Design the blue screw cap that closes and seals a clear polypropylene sample tube. Measured down from the tube's rim, the mouth narrows from 14.8 mm to 14.0 mm at 3.0 mm, and the neck is 16.0 mm outside with a 0.15 mm edge radius. Its right-hand, one-start thread, pitch 2.5 mm, crests 17.4 mm, runs from 2.0 to 7.6 mm, and an 18.5 mm flange begins at 10.8 mm. Tubes stand 24 mm apart, and there is 11 mm of room above the rim. The cap must hold 95 kPa from -80 to 80 °C, open with gloves at 0.4 N m or less, and survive 0.8 N m, which pulls with up to 355 N when wet. Each seal diameter on either piece varies by 0.055 mm either way. Five million are needed a year.

High-density polyethylene is softer than the tube, so the cap itself can be the seal. A plug lip, 3.5 mm long and 0.8 mm thick at its root, measures 14.23 mm where the mouth is 14.0 mm. Frost shrinks the cap more than the tube and loosens that fit, so a 15.96 mm land grips the outside of the neck and tightens instead. With every seal diameter at its tight limit, opening may pass 0.4 N m; that needs testing.

The rim stops on a 1.5 mm roof, thinned to 1.25 mm by the groove above it, with the cap's edge 1.6 mm above the flange. At the thread's root the wall has 57 mm² between the ribs, so 355 N makes 6.2 MPa.

The cap is injection moulded on a core that unscrews, so nothing above the thread is wider than its 16.2 mm crests. The mouth opens to 18.0 mm to find the neck. Forty-four drafted ribs give grip, and a dimple sinks the gate's pip 0.3 mm below the top.

The part in FreeCAD (millimetres):

```python
"""Cap, roof up, with z = 0 at its open edge; the tube's rim stops at z = 9.2.

HEIGHT, RIM_Z, CAP_Z, THREAD_TOP and THREAD_BOTTOM are heights above the tube's foot.
"""

import math

import FreeCAD as App
import Part
from FreeCAD import Vector

HEIGHT = 60.0  # with the cap on
ROOF_T = 1.5
CORNER_R = 0.25  # at the plug's root
PIP_D, PIP_H = 1.0, 0.3  # the pin gate's pip, in the dimple
RIM_Z = HEIGHT - ROOF_T
BARREL_D = 16.0  # under the flange, and the neck; for racks with holes of 16.5 to 17.5 at a pitch of 24 or more
MOUTH_D = 14.0
FLARE_L = 3.0
RIM_R = 0.15  # on the rim's outer edge, in the cap's channel and on the plug's tip
THREAD_D, PITCH, TURNS, THREAD_PLAY = 17.5, 2.5, 2.25, 0.1
CREST_D = BARREL_D + 2 * THREAD_PLAY  # the cap's crests; above its thread the bore is no wider, so that the core unscrews
THREAD_TOP = RIM_Z - 2.0
THREAD_BOTTOM = THREAD_TOP - TURNS * PITCH
CAP_D, CAP_H, BAND_H = 20.8, 10.7, 1.3
CAP_Z, ROOF_Z = HEIGHT - CAP_H, CAP_H - ROOF_T
WALL_D, CAP_DRAFT, SHOULDER_R = 19.7, 0.7, 0.8
RIBS, RIB_D, RIB_R, RIB_TOP, RIB_BEVEL = 44, 20.4, 0.5, 10.3, 0.8
GROOVE_D, GROOVE_W, GROOVE_DEPTH = 15.5, 0.6, 0.25
DIMPLE_D, DIMPLE_DEPTH = 3.8, 0.6
BOSS_D = 6.0  # keeps the roof even under the dimple
ENTRY_D = 18.0  # the lead-in to the thread
LAND_D, LAND_L, CHANNEL_H = BARREL_D - 0.04, 0.25, 1.0  # the land, and the channel's depth with the land's lead-in
PLUG_D, PLUG_T = MOUTH_D + 0.23, 0.8  # where the lip seals, and its wall at the root
SEAT_L, SEAT_TAPER, LEAD_L, LEAD_TAPER = 3.1, 2, 0.4, 10  # the plug's root and tip
ORIGIN, AXIS = Vector(0, 0, 0), Vector(0, 0, 1)


def slope(degrees):
    return math.tan(math.radians(degrees))


def profile(points, fillets={}):
    """Edges of a closed outline through (x, z) points; fillets maps points to radii. The last corner stays sharp."""
    corners = [Vector(x, 0, z) for x, z in points]
    edges, last = [], corners[-1]
    for i, corner in enumerate(corners):
        start = end = corner
        radius = fillets.get(points[i])
        if radius:
            back = (corners[i - 1] - corner).normalize()
            ahead = (corners[i + 1] - corner).normalize()
            half = back.getAngle(ahead) / 2
            start = corner + back * (radius / math.tan(half))
            end = corner + ahead * (radius / math.tan(half))
            middle = corner + (back + ahead).normalize() * (radius / math.sin(half) - radius)
        edges.append(Part.LineSegment(last, start).toShape())
        if radius:
            edges.append(Part.Arc(start, middle, end).toShape())
        last = end
    return edges


def turned(edges):
    """Solid of revolution about Z."""
    return Part.Face(Part.Wire(edges)).revolve(ORIGIN, AXIS, 360)


CAP_GATE_Z = CAP_H - DIMPLE_DEPTH + PIP_H

wall_r, land_r, rib_h = WALL_D / 2, LAND_D / 2, RIB_TOP - BAND_H
root_r = PLUG_D / 2 + FLARE_L * slope(SEAT_TAPER)
seat_r = root_r - SEAT_L * slope(SEAT_TAPER)
tip_r, tip_z = seat_r - LEAD_L * slope(LEAD_TAPER), ROOF_Z - SEAT_L - LEAD_L
channel_z, run_out = ROOF_Z - CHANNEL_H, (THREAD_D - CREST_D) / 2
shoulder, lip_root = (wall_r - (CAP_H - BAND_H) * slope(CAP_DRAFT), CAP_H), (root_r - PLUG_T, ROOF_Z)
pip_foot, dimple_edge = (PIP_D / 2, CAP_H - DIMPLE_DEPTH), (DIMPLE_D / 2, CAP_H)

# Grip ribs, bevelled toward the shoulder
# The pattern for them is drawn on -X, so that its seam is buried in the wall
rib = Part.makeCone(RIB_R, RIB_R - rib_h * slope(CAP_DRAFT), rib_h, Vector(RIB_R - RIB_D / 2, 0, BAND_H))
bevel = turned(profile([(RIB_D / 2, RIB_TOP), (RIB_D / 2 - RIB_BEVEL, RIB_TOP), (RIB_D / 2, RIB_TOP - RIB_BEVEL)]))
rib = rib.cut(bevel)
ribs = [rib.rotated(ORIGIN, AXIS, (i + 0.5) * 360 / RIBS) for i in range(RIBS)]

# Band, wall, roof, plug lip, channel and thread
shell = turned(profile(
    [(ENTRY_D / 2, 0), (CAP_D / 2, 0), (CAP_D / 2 - BAND_H * slope(CAP_DRAFT), BAND_H), (wall_r, BAND_H),
     shoulder, (0, CAP_H), (0, ROOF_Z - DIMPLE_DEPTH), (DIMPLE_D / 2, ROOF_Z - DIMPLE_DEPTH), (BOSS_D / 2, ROOF_Z),
     lip_root, (root_r - PLUG_T + (SEAT_L + LEAD_L) * slope(CAP_DRAFT), tip_z),
     (tip_r, tip_z), (seat_r, ROOF_Z - SEAT_L), (root_r, ROOF_Z),
     (land_r, ROOF_Z), (land_r, ROOF_Z - LAND_L), (CREST_D / 2, channel_z),
     (THREAD_D / 2, channel_z - run_out), (THREAD_D / 2, THREAD_BOTTOM - CAP_Z)],
    {shoulder: SHOULDER_R, lip_root: CORNER_R,
     (root_r, ROOF_Z): RIM_R, (land_r, ROOF_Z): RIM_R, (tip_r, tip_z): RIM_R}))
shell = shell.rotated(ORIGIN, AXIS, 180 / RIBS)  # the wall's seam goes under a rib
cap = shell.multiFuse(ribs)

# Groove in the top, and the dimple that sinks the gate's pip
groove = turned([Part.Ellipse(Vector(GROOVE_D / 2 + GROOVE_W / 2, 0, CAP_H),
                              Vector(GROOVE_D / 2, 0, CAP_H + GROOVE_DEPTH),
                              Vector(GROOVE_D / 2, 0, CAP_H)).toShape()])
# The dimple's arc leaves the pip's foot level
half_sweep = math.atan2(DIMPLE_DEPTH, dimple_edge[0] - pip_foot[0])
dimple_r = (dimple_edge[0] - pip_foot[0]) / math.sin(2 * half_sweep)
foot, edge = Vector(pip_foot[0], 0, pip_foot[1]), Vector(dimple_edge[0], 0, dimple_edge[1])
middle = foot + Vector(dimple_r * math.sin(half_sweep), 0, dimple_r * (1 - math.cos(half_sweep)))
outline = Part.makePolygon([foot, Vector(PIP_D / 2, 0, CAP_GATE_Z), Vector(0, 0, CAP_GATE_Z), Vector(0, 0, CAP_H), edge])
dimple = turned(outline.Edges + [Part.Arc(edge, middle, foot).toShape()])
cap = cap.cut(groove).cut(dimple)

result = cap.removeSplitter()
Part.show(result)
```
